- Holds the upper bush of a drone's rotor shaft in the mouth of its gear pod. Quantity: 800,000 a year, four per drone.
- Datum, mm: the underside of the pod's lip, z up, on the shaft's axis.
- Pod: mouth 12.0 across from z 0 to 1.6; throat 13.2 across below z 0. The cap goes in from below.
- Bush: 4 outside, 2 long, from z −2.8 to −0.8, pressed in from below.
- Shaft: 1.5, turning at up to 8,000 rpm.
- Rotor hub: a boss 3.8 across turns above z 0.5; its bar turns above z 3.5.
- Thrust: 0.4 N upward through the bush, plus side load from the gears.
- Seen from above; must not stand proud of the pod.

Thrust always pushes this cap out of its mouth, so shape should hold it and cement only keep it still. A flange 13.0 mm across and 1 mm thick bears up against the lip, with 0.5 mm of overlap.

The bush is pressed 0.04 mm tight into a sleeve with 1 mm walls. A 0.9 mm floor above it takes the thrust, and the shaft passes through a 2.2 mm hole. The dish leaves 0.4 mm under the turning hub, and its rim ends 0.2 mm below the pod's top. A low ring surrounds the hub's boss.

ABS cements well to an ABS pod and moulds to these fits. The gate has to sit on the flange, where its stub would foul the throat. The flange is therefore cut flat there, 0.45 mm deep.

The model, in build123d:

```python
"""Bearing cap. The black dish in the pod's mouth. Its flange bears the rotor's thrust; it holds the upper bush.
Here z counts up from the arm's underside: the brief's datum, the underside of the pod's lip, is at z 15.9."""

from build123d import *

WALL = 1
GAP, CEMENT = 0.1, 0.04  # play between mouldings that locate each other, and in a cemented seat
POD_TOP = 17.5
POD_MOUTH = 6
POD_LIP = 15.9
POD_THROAT = 6.6
SHAFT_D = 1.5
BUSH_PRESS = 0.04
BUSH_D = 4
BUSH_L = 2
BUSH_Z = (2.3, 13.1)
CAP_FLOOR, CAP_RING = 16, (2.2, 3.1, 16.5)  # the bearing cap's dish, and the ring on it round the hub: radii, top
CAP_FLAT = 0.45  # its flange is flat so deep, so that the gate's stub clears the pod's throat

seat, bore, mouth = BUSH_Z[1] + BUSH_L, (BUSH_D - BUSH_PRESS) / 2, POD_MOUTH - CEMENT / 2
hole, flange, rim, floor = SHAFT_D / 2 + 0.35, POD_THROAT - GAP, POD_TOP - 0.2, CAP_FLOOR
inner, outer, top = CAP_RING
with BuildPart() as cap:
    with BuildSketch(Plane.XZ):
        Polygon((hole, seat), (bore, seat), (bore, BUSH_Z[1] + 0.3), (bore + 0.2, BUSH_Z[1]), (bore + WALL, BUSH_Z[1]), (bore + WALL, POD_LIP - WALL),
                (flange, POD_LIP - WALL), (flange, POD_LIP), (mouth, POD_LIP), (mouth, rim - 0.3), (mouth - 0.3, rim), (mouth - 1.1, rim),
                (mouth - 1.4, floor), (outer + 0.3, floor), (outer, top), (inner, top), (inner - GAP, floor), (hole, floor), align=None)
    revolve()
    split(bisect_by=Plane.YZ.offset(flange - CAP_FLAT), keep=Keep.BOTTOM)

result = cap.part
```
